The rear of a robot arm's base has an opening 310 mm wide and 100 mm high, which needs a removable plate that carries two heavy-duty cable sockets, one of them at 400 V, and a battery box. Each of the three has a 42 × 64 mm body that passes inside, a flange 58 × 98 mm, 5 mm thick, and two M5 × 10 screws 84 mm apart on its upright centre line; from the opening's centre, the base offers M6 threads at 0 and 170 mm to each side, 65 mm above and below, on an as-cast face 390 × 190 mm. Plugs are pushed in and pulled by hand from outside, the hall is dusty, and we make 60 a year.

A flat plate of S235, cut by laser, does the job with a gasket behind it and an earth wire. It measures 364 × 154 mm, which covers the opening and its six M6 screws and stays on the base's rear face.

That face is as cast, and a plate that lay on it dry would let dust in. So a gasket of closed-cell rubber goes between them, 3 mm thick, 364 × 154 mm outside and 310 × 100 mm inside, with holes for the six M6 screws. These are 16 mm long: with the gasket squeezed to 2 mm, they reach 8 mm into the base.

The thickness comes from the M5 screws. They are 10 mm long and pass a 5 mm flange, so 6 mm of plate gives them one diameter of thread and they need no nuts behind.

Three windows of 44 × 66 mm leave 1 mm round each body. They sit 120 and 30 mm to one side of the centre and 50 mm to the other. That keeps at least 22 mm between flanges for fingers, and leaves the middle M6 heads free.

The corners are rounded to 8 mm, and paint protects the plate. But paint and gasket also part it from the earthed base, and one socket carries 400 V. So the plate has an M6 thread for an earth wire between the battery box and the socket beside it, 75 mm from the centre and 42 mm up, which is 16 mm from either flange. The paint is kept off the thread and off a circle of 16 mm round it, outside. The wire is no thinner than the socket's power cores, and runs to the free M8 thread on top of the base, above the battery box. We ask the base's designer to keep the paint off there too, on a circle of 20 mm.

The model, in CadQuery:

```python
"""Connector plate. z points up, and the opening's centre lies at y = 0, z = SOCKET_Z; x = 0 is the side toward the base, and -x is outside."""

import cadquery as cq

SOCKET_Z, SOCKET_YS, BATTERY_Y = 95, (-30, 50), -120
CLEARANCES = {6: 6.6}


def grid(us, vs):
    return [(u, v) for u in us for v in vs]


PLATE_POINTS = grid((-170, 0, 170), (SOCKET_Z - 65, SOCKET_Z + 65))
SOCKET_SCREWS = grid((*SOCKET_YS, BATTERY_Y), (SOCKET_Z - 42, SOCKET_Z + 42))
CONNECTOR_T = 6
EARTH_AT = (BATTERY_Y + SOCKET_YS[0]) / 2, SOCKET_Z + 42  # midway between two flanges; no paint in the thread or within 8 of its centre, outside

openings = (
    cq.Workplane("YZ")
    .pushPoints(grid((*SOCKET_YS, BATTERY_Y), [SOCKET_Z]))
    .rect(44, 66)
    .extrude(-CONNECTOR_T)
    .edges("|X")
    .fillet(4)
)

plate = (
    cq.Workplane("YZ")
    .moveTo(0, SOCKET_Z)
    .rect(364, 154)
    .extrude(-CONNECTOR_T)
    .edges("|X")
    .fillet(8)
    .cut(openings)
    .pushPoints(SOCKET_SCREWS)
    .hole(5)  # M5 thread
    .pushPoints([EARTH_AT])
    .hole(6)  # M6 thread
    .pushPoints(PLATE_POINTS)
    .hole(CLEARANCES[6])
)

result = plate
```
